A 4.3 kg lithium pack, 240 mm long and 78 mm wide, lies in a metal cradle in the drone's battery bay. Something soft must carry it and keep it off the fixing screws, which could wear through its case.

Taking the cradle's centre as origin, x lengthwise: four button heads, 5.7 mm across and 1.65 mm high, stand at (±108, ±33) mm. The cradle has two windows, 88 × 46 mm, centred at (±51, 0), through which air reaches the pack; leave most of them open. A strap slot starts at x = -118.5. The pack slides in lengthwise, and its underside may sit up to 8 mm above the cradle.

Landings reach 2 g, or 84 N per pack. Temperatures run from -10 to 40 °C, and damp gets in. There are two packs per aircraft, so 120 pieces a year.

Sheet of medium closed-cell EPDM foam spreads the load, grips the case and doesn't soak up the damp. It is laser-cut, since a flat shape at this number deserves no mould.

At 5 mm thick, the pad holds the pack 3.35 mm above the screw heads before it is squeezed. It runs between the two rows of screws instead of round them. The heads leave 60.3 mm, so the pad is 59 mm wide. Its length of 230 mm ends at x = -115, short of the strap slot.

Two openings, 88 × 36 mm, lie over the cradle's windows. They are 10 mm narrower than the windows, which leaves side strips 11.5 mm wide instead of 6.5 mm, so the pad holds together when it is handled and stuck down. Only the part over metal carries load, about 5,600 mm². At 84 N this is 15 kPa. Soft open-cell foam would go nearly flat under that and let the case down on the screws. The medium EPDM takes at least 35 kPa to squeeze by a quarter, so it gives less than 1.25 mm and keeps the pack over 2.1 mm above the heads. Rounded corners keep it from tearing or lifting.

The model, in CadQuery:

```python
"""Battery pad."""

import cadquery as cq

CAP_HEAD = {3: 5.5, 4: 7, 5: 8.5, 6: 10}
FLOOR_WINDOW, FLOOR_WINDOWS = (88, 46), ((-51, 0), (51, 0))  # under each pack
PACK = (240, 78, 118)
PAD_T = 5
CRADLE_SCREWS = [(x, y) for x in (-108, 108) for y in (-33, 33)]


def make_battery_pad():
    windows = (
        cq.Workplane("XY")
        .pushPoints(FLOOR_WINDOWS)
        .rect(FLOOR_WINDOW[0], FLOOR_WINDOW[1] - 10)
        .extrude(PAD_T)
        .edges("|Z")
        .fillet(10)
    )
    return (
        cq.Workplane("XY")
        .rect(PACK[0] - 10, 2 * CRADLE_SCREWS[1][1] - CAP_HEAD[3] - 1.5)
        .extrude(PAD_T)
        .edges("|Z")
        .fillet(6)
        .cut(windows)
    )


result = make_battery_pad()
```
